Design the shaft that turns one cleaning pad of a window robot at 23 rpm, with up to 2.4 N m that reverses at every step. Lengths count from the pad-side face of the lower bearing, away from the pad. Two 6 x 13 x 5 mm ball bearings stand at 0 to 5 and 16.5 to 21.5 mm. A gear 6 mm wide sits between them, from 6.5 mm. The pad's hub sits at -8.5 to -2.5 mm, is fitted after the lower bearing, and is clamped by a central M3 screw. Gear and hub will be bored to suit the shaft. The suction loads it lengthwise with about 22 N, and the pad's end gets damp. 120,000 a year.

The bearings fix two 6 mm journals, and the gear between them can have more. I turn the shaft from free-cutting steel with an 8 mm collar, 11.5 mm long, whose ends are the shoulders for both inner rings. Both journals come from one chucking, so they run true. Nickel plating keeps off the damp.

The gear slides over the collar onto one milled flat, 3.2 mm from the axis, and stops at the flat's end. A groove for an E-clip keeps it there.

The hub's end must pass through the bearing, so it can't exceed 6 mm. Two flats, 4.6 mm apart, carry the torque, and their ends form the shoulders that the hub is clamped on. The shaft stops 0.3 mm inside the hub, so that the screw pulls on the hub. Round the M3 hole the flats leave 0.8 mm; taken as a 4.6 mm tube, that section sees about 150 MPa of shear at 2.4 N m.

CAD program (CadQuery, mm):

```python
"""Output shaft. Z points away from the pad; the pad-side face of the lower bearing, from which the brief counts, is at Z = 16.5."""

import cadquery as cq

HUB_Z = 8.0
HUB_H = 6.0
GEAR_Z = 23.0
GEAR_W = 6.0
SHAFT_Z, SHAFT_TOP, SHAFT_D, COLLAR_D, COLLAR = HUB_Z + 0.3, 37.6, 6.002, 8.0, (21.5, 33.0)  # it ends inside the hub; the journals are 6 m5 once plated
HUB_FLAT, GEAR_FLAT, CLIP_GROOVE_D, CLIP_GROOVE_W, TAP_L = 2.3, 3.2, 6.0, 0.8, 5.0  # DIN 6799 6
CLIP_Z = GEAR_Z + GEAR_W + 0.15

shaft, collar, groove, (low, high) = SHAFT_D / 2, COLLAR_D / 2 - 0.01, CLIP_GROOVE_D / 2, COLLAR

part = (
    cq.Workplane("XZ")
    .polyline([(0, SHAFT_Z), (shaft - 0.3, SHAFT_Z), (shaft, SHAFT_Z + 0.3), (shaft, low), (collar, low), (collar, CLIP_Z),
               (groove, CLIP_Z), (groove, CLIP_Z + CLIP_GROOVE_W), (collar, CLIP_Z + CLIP_GROOVE_W), (collar, high - 0.3),
               (collar - 0.3, high), (shaft, high), (shaft, SHAFT_TOP - 0.4), (shaft - 0.4, SHAFT_TOP), (0, SHAFT_TOP)])
    .close()
    .revolve(360, (0, 0, 0), (0, 1, 0))
)

hub_end = cq.Workplane("XY", origin=(0, 0, SHAFT_Z))
hub_flats = hub_end.rarray(HUB_FLAT + 5, 1, 2, 1).rect(5 - HUB_FLAT, 10).extrude(HUB_Z + HUB_H - SHAFT_Z)
gear_flat = (
    cq.Workplane("XY", origin=(GEAR_FLAT, 0, GEAR_Z))
    .box(5 - GEAR_FLAT, 10, high - GEAR_Z, centered=(False, True, False))
)
part = part.cut(hub_flats).cut(gear_flat)

part = part.cut(hub_end.circle(3 / 2).extrude(TAP_L))  # M3
part = part.cut(hub_end.circle(2.5 / 2).extrude(TAP_L + 2))

result = part
```
